A battery bay on a ship's tug has a thin ASA plastic lid that people will step on. This rib crosses under the lid near its middle and passes the load to the bay's two steel walls.

Measure x outward from the tug's middle, and depth down from the lid's flat inner face.
- The lid is flat outward of x = 611. Inward it falls 22 mm in 107, with a 115 mm radius between the two slopes.
- The lid's own side walls are at about x = 512 and 834 near its top.
- The bay's walls stand at x = 525 to 533 and 829 to 835, with their tops 62.5 mm down. The rib must not touch them until the lid is loaded.
- Battery terminals reach up to 78 mm down.
- Load: 1 kN anywhere along the rib.
- Hydrogen collects under the lid and must pass the rib there, through at least 400 mm².

Two per tug, 24 a year.

Gas and a boot ask for opposite things: holes at the top, and depth for strength. I use the full depth, 62 mm, which leaves about 0.5 mm over the walls. The lid rests on its rim until someone steps on it, and then the rib lands.

The rib is cut from 12.7 mm ASA sheet, the lid's own material, so the two bond well and expand together. Its upper edge follows the lid's flat, knee and slope, which gives a long bond line.

Two half-round notches of 24 mm diameter at the upper edge pass the gas, 452 mm² in all. They leave 50 mm of depth. With 1 kN over the notch at x = 660, the bending moment is 74 N m and the stress 14 MPa, which ASA bears for a step. The ends run from x = 522 to 835, so both walls are fully covered.

CAD program (FreeCAD, mm):

```python
"""Side rib C. In its sketch x is measured from the tug's middle, and y upward from the lid's flat inner face, so depths are negative."""

import math

import FreeCAD as App
import Part
from FreeCAD import Vector

T1_2 = 12.7
BODY_X = 835
WALL_TOP = 475
CELL_WALL_X = 525
LID_Y1 = 2120
LID_WALL = 5
SIDE_LID_X0 = 503
SIDE_LID_Y0 = 783
SIDE_LID_FRONT, SIDE_LID_REAR, SIDE_LID_KNEE, SIDE_LID_DROP = 516, 578, 610, 22  # it rises toward the rear, and falls toward the tug's middle
SIDE_RIBS, SIDE_RIB_PLAY = {letter: 975 + 190 * k for k, letter in enumerate("ABCDEF")}, 0.5  # across each side lid; their gap over the walls
GAS_WAYS, GAS_WAY_D = (660, 770), 24  # notches that lead the hydrogen aft through the ribs


def outline(*corners):
    """A face through corners (x, y) or (x, y, radius)."""
    points = [Vector(c[0], c[1], 0) for c in corners]
    bends = []  # start, middle and end of each corner's arc, or the bare corner
    for i, corner in enumerate(corners):
        p = points[i]
        if len(corner) == 2:
            bends.append((p,))
            continue
        radius = corner[2]
        back = (points[i - 1] - p).normalize()
        ahead = (points[(i + 1) % len(points)] - p).normalize()
        half = back.getAngle(ahead) / 2
        reach = radius / math.tan(half)
        middle = p + (back + ahead).normalize() * (radius / math.sin(half) - radius)
        bends.append((p + back * reach, middle, p + ahead * reach))
    edges = []
    for bend, following in zip(bends, bends[1:] + bends[:1]):
        if len(bend) == 3:
            edges.append(Part.Arc(*bend).toShape())
        edges.append(Part.LineSegment(bend[-1], following[0]).toShape())
    return Part.Face(Part.Wire(edges))


def side_lid_top(y):
    return SIDE_LID_FRONT + (SIDE_LID_REAR - SIDE_LID_FRONT) * (y - SIDE_LID_Y0) / (LID_Y1 - SIDE_LID_Y0)


letter = "C"

sole, inner, knee = WALL_TOP + SIDE_RIB_PLAY + LID_WALL - side_lid_top(SIDE_RIBS[letter]), CELL_WALL_X - 3, SIDE_LID_KNEE + 1
rib = outline((inner, sole), (BODY_X, sole), (BODY_X - 3, 0, 24), (knee, 0, 115), (inner, SIDE_LID_DROP * (inner - knee) / (SIDE_LID_KNEE - SIDE_LID_X0), 12)).extrude(Vector(0, 0, T1_2))
for x in GAS_WAYS:
    rib = rib.cut(Part.makeCylinder(GAS_WAY_D / 2, T1_2, Vector(x, 0, 0)))

result = rib
Part.show(result)
```
